On top of a robot's forearm, valves and hose gear need a common base under a heat shield. Datum is the arm's centre line above the elbow axis, x right, y forward. Supports with M10 threads stand at (0, -70), (0, 5) and (0, 230). M5 screws hold, from above, a valve at (-54, 150) and (14, 150), a switch at (40, -64) and (40, 4), a lamp arm at (-92, -138) and (-92, -116) and a hose ring at (-96, 228) and (-20, 228); from below, a regulator at (-72, 172) and (-72, 240) and a switch at (-112, -96) and (-112, -28). A hose unit takes M6 screws from below at (-132, -130), (-48, -130) and (-95, 128). Cables come up near (-102, 70). Four M16 hose unions point left, 24 mm above the underside, at y = -106, -66, 60 and 92. The shield, 241 mm wide inside, is screwed on at that height at y = -132 and 210. In all it carries about 10 kg, and 300 are built yearly.

Many small units on three supports call for a stiff tray with threads in it. I choose 5 mm S235, laser-cut, bent and painted. Five millimetres give six turns of M5, so sixteen screws need no nuts.

Both long edges are bent up, to 42.5 mm over all. The lips stiffen the 398 mm length and locate the shield, which fits over their 241 mm width; the left one takes the unions in four 16.5 mm holes. Those holes and the shield's threads lie in the flat part of the lip, clear of the bend. But the union holes end only 3.25 mm from it, and a hole cut in the flat sheet needs about two thicknesses, 10 mm, to stay round. So the lips' eight holes must be drilled after bending, not laser-cut before it.

A 48 x 80 mm window with 20 mm corners lets the cables through without a sharp corner. All three supports lie on the centre line, so the wider left side hangs free, and heavy units should stay near the middle.

The model, in OpenSCAD:

```openscad
// Valve deck. Heights (z) count from the elbow axis, which lies 382 mm below the deck's underside.

$fn = 96;
eps = 0.1;

X = [1, 0];
Y = [0, 1];

CLEAR_M6 = 6.6;
CLEAR_M10 = 11;
BEND = 1.5;  // inside bend radius, in sheet thicknesses

// Two points, so far either side of a centre.
function pair(centre, half, along = X) = [centre - half * along, centre + half * along];

DECK_Z = 382;
DECK_T = 5;
DECK_BOSSES = [[0, -70], [0, 5]];
PILLARS = [[0, 230]];
DECK_LEFT = -148;
DECK_RIGHT = 68;
DECK_REAR = -148;
DECK_FRONT = 250;
DECK_LIP = 30;  // flat height of the lips, above the bends
BEND_INNER = DECK_T * BEND;
BEND_OUTER = DECK_T * (1 + BEND);

SIDE_HOLE_Z = DECK_Z + 24;
AIR_PORTS = [-106, 92, -66, 60];  // y, in the left lip
AIR_M = 16;
SHIELD_SCREWS = [-132, 210];  // y, in both lips
LAMP_X = -92;
LAMP_SCREWS = [[LAMP_X, -138], [LAMP_X, -116]];
VALVE_FACE = [-20, 150];
REGULATOR_FACE = [-72, 206];
SWITCH_FACE = [-112, -62];
SUPPLY_SWITCH_FACE = [40, -30];
DECK_UNIT_SCREWS = concat(
    pair(VALVE_FACE, 34),
    pair(REGULATOR_FACE, 34, Y),
    pair(SWITCH_FACE, 34, Y),
    pair(SUPPLY_SWITCH_FACE, 34, Y)
);
RETRACTOR_SCREWS = [[-132, -130], [-48, -130], [-95, 128]];
GUIDE_FACE = [-58, 228];
DECK_HOSE_SCREWS = pair(GUIDE_FACE, 38);
TAP_M = 5;  // thread of the shield, lamp, hose and unit screws

// A trough with rounded bottom corners, about the bend centres.
module trough(r, top) {
    hull() {
        for (x = [DECK_LEFT, DECK_RIGHT])
            translate([x, BEND_OUTER]) circle(r);
        translate([DECK_LEFT - r, BEND_OUTER])
            square([DECK_RIGHT - DECK_LEFT + 2 * r, top - BEND_OUTER]);
    }
}

// The folded sheet: the deck with a lip up each side.
module folded_sheet() {
    top = BEND_OUTER + DECK_LIP;
    translate([0, DECK_FRONT, DECK_Z])
        rotate([90, 0, 0])
            linear_extrude(DECK_FRONT - DECK_REAR)
                difference() {
                    trough(BEND_OUTER, top);
                    trough(BEND_INNER, top + eps);
                }
}

// Holes down through the deck.
module deck_holes(at, d) {
    for (p = at)
        translate([p[0], p[1], DECK_Z - eps])
            cylinder(d = d, h = DECK_T + 2 * eps);
}

// A hole along x through whatever lies between two x positions.
module side_hole(y, d, x0, x1) {
    translate([x0 - eps, y, SIDE_HOLE_Z])
        rotate([0, 90, 0])
            cylinder(d = d, h = x1 - x0 + 2 * eps);
}

module window() {
    translate([-126, 30, DECK_Z - eps])
        linear_extrude(DECK_T + 2 * eps)
            offset(r = 20) offset(delta = -20)
                square([48, 80]);
}

difference() {
    folded_sheet();
    window();

    deck_holes(concat(DECK_BOSSES, PILLARS), CLEAR_M10);
    deck_holes(RETRACTOR_SCREWS, CLEAR_M6);

    for (y = AIR_PORTS)
        side_hole(y, AIR_M + 0.5, DECK_LEFT - BEND_OUTER, DECK_LEFT - BEND_INNER);
    for (y = SHIELD_SCREWS)
        side_hole(y, TAP_M, DECK_LEFT - BEND_OUTER, DECK_RIGHT + BEND_OUTER);
    deck_holes(concat(LAMP_SCREWS, DECK_HOSE_SCREWS, DECK_UNIT_SCREWS), TAP_M);
}
```
